We need 24 a year of the piece that gives a hanging robot its third mounting point, midway between two steel roof beams that are 80 mm wide and 220 mm apart on centres. The robot's 20 mm base plate comes up against it from below and is held by one M16 x 40 bolt over a 3 mm washer; the contact face must lie 20 mm below the beams' undersides and in one plane with two other mounts, although the frame around it is welded. The load is 600 N of weight and shake, indoors and dry.

This is a short bridge with one thread, so it is sawn from S235 flat bar, a little thicker than its finished 80 x 260 x 20 mm, and welded under both beams. At 260 mm long it laps each beam by 60 mm and leaves 20 mm of the beam's underside free for the weld across its end.

Strength does not set the size. Over the 140 mm gap, 600 N gives 21 N m, and the section beside the 16 mm hole has 64 × 20²/6 = 4,270 mm³, so the stress is about 5 MPa. The thickness fills the given height and holds all 17 mm of bolt that come through the washer and base plate.

Welding would tilt a finished face. The pad is therefore faced and tapped M16 in the welded frame, in one setting with the other two mounts.

The part in CadQuery (millimetres):

```python
"""Bridge pad."""

import cadquery as cq

PAD_T, PAD_W, PAD_L = 20, 80, 260


def make_pad(length):
    return (
        cq.Workplane("XY")
        .box(PAD_W, length, PAD_T, centered=(True, True, False))
        .faces(">Z")
        .workplane()
        .hole(16)
    )


result = make_pad(PAD_L)
```
